- Takes propane from a jet holder down to a burner bar in an air box, and holds the jet holder up.
- The bar's flat top is the datum. It is 25.4 wide, of which 19.4 is flat between corners rounded to 3, with a gas hole of 11.8.
- The box's lid lies above it, its upper face at 99, with a hole of 22. The lid goes on before the jet holder, which must then be within a spanner's reach.
- The jet holder has a G1/4 male stud, 12 long, with a seal ring under its hexagon. A gas jet hangs from the stud into the passage: 10.4 across its corners, ending 18 below the sealing face.
- Close to a flame, damp when idle.
- 200 a year.

A thick tube can be pipe and fitting in one. Stainless 304 tube of 19.05 x 3.6 has a bore of 11.85, which is already the core size for G1/4. That size runs from 11.45 to 11.89, and the tube is ordered with its bore held to it: the usual 10% on the wall could open the bore to 12.6 and leave a shallow thread. The thread is tapped 13 mm deep straight into its end, on a lathe, and no separate socket has to be welded on.

Under the thread, (19.05 - 13.16) / 2 = 2.9 mm of wall is left, and the end face is wide enough for the seal ring to bear on. The jet hangs in the bore with 0.7 mm to spare at its corners.

The tube is sawn 1 mm over, and its top is faced to a length of 102.3 mm, to Ra 3.2 and in one set-up with the thread, because the seal ring could leak on a sawn end. Standing on the bar, it ends 3.2 mm above the lid, so the jet holder's hexagon is free for a spanner. It passes the lid's hole with 1.5 mm all round, and stands on the bar's 19.4 mm flat with just under 0.2 mm to spare on each side. There the weld runs onto the rounded corner, which falls away only 0.6 mm under a 2 mm fillet.

CAD program (CadQuery, mm):

```python
"""Riser."""

import cadquery as cq

GAS_THREAD = 13.16
BURNER_Z = 1075
BURNER_BAR = 25.4
RISER_D = 19.05
RISER_TOP = 1190
PORT_DEEP = 13

RISER_L, RISER_WALL = RISER_TOP - BURNER_Z - BURNER_BAR / 2, 3.6

result = (
    cq.Workplane("XY")
    .circle(RISER_D / 2)
    .circle(RISER_D / 2 - RISER_WALL)
    .extrude(RISER_L)
    .faces(">Z")
    .workplane(origin=(0, 0, RISER_L))
    .hole(GAS_THREAD, PORT_DEEP)
)
```
